- Joins a cross bar to a side rail at right angles in a drone's landing gear.
- Datum: the rail's axis, level with the cross bar's axis.
- The rail, an 18 mm tube, passes straight through. The cross bar, also 18 mm, ends 10.9 mm from the rail's axis.
- Both tubes have a vertical 3.2 mm hole: the rail's at the datum, the bar's 23.5 mm out.
- Along the rail, a leg fitting, whose sleeve is 22.5 mm across, begins 15.6 mm to one side; the next cross bar is 40 mm to the other. In half the joints these sides are swapped.
- Loads: 140 N downward in flight, more on landing, when the legs spread and pull on the bar.
- Tubes vary slightly in size, and the joint must not rattle.
- Wet, 0 to 40 °C; 1,200 a year.

Two crossing sleeves with bosses would take several milling set-ups. At 1,200 a year a mould pays, so it is PA6-GF30, with three slides that form the two ends of the run and the branch.

The run is 26 mm long, which keeps it 2.6 mm from the leg fitting. The ear reaches 18.5 mm along the rail, past the fitting's end in half the joints, but it begins 14.5 mm from the rail's axis, 3.2 mm clear of the fitting's sleeve. Walls are 2.4 mm round the rail and 2.15 mm round the bar, an even thickness that fills well.

Moulded seats need play, here 0.2 mm. On the branch a slit and an ear with two thread-forming screws take it up, so the bar can't rattle. The run has no slit; its bolt squeezes it onto the rail. As a ring of 10.3 mm mean radius, 26 mm long and 2.4 mm thick (I = 30 mm⁴), in damp nylon of about 6,000 MPa, it closes by 0.2 mm under 0.2 × 6,000 × 30 / (0.149 × 10.3³) = 220 N. The branch stiffens it somewhat, but an M3 bolt can give 1,000 N. A step at 10.5 mm stops the bar.

Friction alone shouldn't hold the pull of a hard landing, so an M3 bolt passes through each tube. Bosses carry its head and nut on flat faces 25 mm apart, clear of the round sleeves.

CAD program (CadQuery, mm):

```python
"""Square tee."""

import cadquery as cq

TAPPING_PILOT = 2.4
MOULDED_PLAY = 0.2
LEAD_IN = 0.5
GEAR_D = 18
TEE_D, TEE_RUN, TEE_BRANCH, TEE_FLOOR, TEE_CORE, TEE_BOSS = 23, 26, 34, 10.5, 14, 12.5
TEE_SCREWS, TEE_EAR_X, TEE_EAR_Z, TEE_SLIT, TEE_EAR_R = (18.5, 28.5), 14.5, 4.5, 1.2, 4
TEE_SLIT_START, TEE_NUT, TEE_BORE = 14, 8.5, GEAR_D + MOULDED_PLAY
TEE_BOLT_HOLE, TEE_BOLT_Y = 3.2, 23.5  # one bolt passes through the run, and one through the branch, which takes the cross bar's pull
MOULD_DRAFT = 1


def pinch_ear(start, end, screws):
    """An ear on the -x side of a sleeve that runs along y, with holes for thread-forming screws."""
    reach, root = TEE_EAR_X + TEE_EAR_R, GEAR_D / 2 - 3
    outline = cq.Sketch().rect(reach - root, end - start).vertices().fillet(2.5)
    ear = (
        cq.Workplane("XY", origin=(-(reach + root) / 2, (start + end) / 2, 0))
        .placeSketch(outline)
        .extrude(TEE_EAR_Z, taper=MOULD_DRAFT)
    )
    ear = ear.union(ear.mirror("XY"))
    for y in screws:
        ear = ear.union(cq.Workplane(obj=cq.Solid.makeCone(2.9, 3.2, TEE_NUT, cq.Vector(-TEE_EAR_X, y, -TEE_NUT))))
    places = cq.Workplane("XY").pushPoints([(-TEE_EAR_X, y) for y in screws])
    clearance = places.circle(3.1 / 2).extrude(TEE_EAR_Z + 1)
    places = cq.Workplane("XY").pushPoints([(-TEE_EAR_X, y) for y in screws])
    pilots = places.circle(TAPPING_PILOT / 2).extrude(-(TEE_NUT + 1))
    return ear.cut(clearance).cut(pilots)


def sleeve_core(start, mouth, end, slit_start):
    """What hollows a sleeve along y: the tube's seat with its lead-in, and the slit through the ear."""
    r = TEE_BORE / 2
    seat = (
        cq.Workplane("XY")
        .polyline([(0, start), (r, start), (r, mouth - LEAD_IN), (r + LEAD_IN, mouth), (r + LEAD_IN, end), (0, end)])
        .close()
        .revolve(360, (0, 0, 0), (0, 1, 0))
    )
    width = TEE_EAR_X + TEE_EAR_R + 1
    slit = (
        cq.Workplane("XY")
        .box(width, end - slit_start, TEE_SLIT, centered=(False, False, True))
        .translate((-width, slit_start, 0))
    )
    return seat.union(slit)


def run_core():
    """The bore through the run, with a lead-in at each end."""
    r, end = TEE_BORE / 2, TEE_RUN / 2
    return (
        cq.Workplane("XY")
        .polyline([
            (-end - 0.5, 0),
            (-end - 0.5, r + LEAD_IN + 0.5),
            (-end + LEAD_IN, r),
            (end - LEAD_IN, r),
            (end + 0.5, r + LEAD_IN + 0.5),
            (end + 0.5, 0),
        ])
        .close()
        .revolve(360, (0, 0, 0), (1, 0, 0))
    )


bolts = [0, TEE_BOLT_Y]

part = cq.Workplane("YZ").circle(TEE_D / 2).extrude(TEE_RUN / 2, both=True)
part = part.union(cq.Workplane("XZ").circle(TEE_D / 2 - 0.25).extrude(-TEE_BRANCH))
for y in bolts:
    for side in (1, -1):
        boss = cq.Solid.makeCone(4.5, 3.5, TEE_BOSS, cq.Vector(0, y, 0), cq.Vector(0, 0, side))
        part = part.union(cq.Workplane(obj=boss))
part = part.union(pinch_ear(TEE_SLIT_START + 0.5, TEE_BRANCH - 0.5, TEE_SCREWS))

part = part.cut(run_core())
part = part.cut(sleeve_core(TEE_FLOOR, TEE_BRANCH, TEE_BRANCH + 1, TEE_SLIT_START))
part = part.cut(cq.Workplane("XZ").circle(TEE_CORE / 2).extrude(-TEE_BRANCH))
part = part.cut(
    cq.Workplane("XY")
    .pushPoints([(0, y) for y in bolts])
    .circle(TEE_BOLT_HOLE / 2)
    .extrude(TEE_BOSS + 1, both=True)
)

result = part
```
